Each large joint of our robot arm ends in an open housing, closed by a plastic cap. I need the seal between them.

Both rims are flat rings, 85 mm inside and 90 mm outside. The cap comes to rest on metal posts, not on the seal, so the gap between the rims is always 3 mm. The four screws are small and the cap is thin, so the seal mustn't need much force. It should find its own place on the housing while someone fits the cap with one hand, and its edge is visible, flush with both neighbours. Splash and dust protection is IP54, and depots will open the joint repeatedly. We need 3,000 a year.

A flat gasket thick enough to seal a 3 mm gap would have to be squeezed over its whole width, which a thin cap on four small screws can't do evenly. So the body is 3 mm thick, just filling the gap, and a narrow bead on top does the sealing. It stands 0.7 mm high and is 1.1 mm wide at its crest, in the middle part of the cap's rim. The posts stop the cap once the bead is pressed flat, so nobody can overtighten it.

A lip on the underside drops 1.5 mm into the housing, 0.1 mm clear of its bore all round. That centres the ring before the cap goes on. The outside is Ø90, flush with both rims.

Silicone recovers well after long squeezing and takes a bright colour for the visible edge. The section has no undercut, so it comes out of a plain two-part compression mould.

The part in CadQuery (millimetres):

```python
"""Large cap ring. The orange gasket. Its lip centres it in the housing, and the cap flattens its bead as it comes down on its posts."""

import cadquery as cq

r = 45
ring_t = 3
RIM_WALL = 2.5
RING_SQUEEZE = 0.7

t, h, lip = ring_t, ring_t + RING_SQUEEZE, r - RIM_WALL - 0.1
bead = [(r - 0.3, t), (r - 0.7, h), (r - 1.8, h), (r - 2.2, t)]

result = (
    cq.Workplane("XZ")
    .polyline([(lip - 1.1, -1.5), (lip, -1.5), (lip, 0), (r, 0), (r, t), *bead, (lip - 1.1, t)])
    .close()
    .revolve(360, (0, 0, 0), (0, 1, 0))
)
```
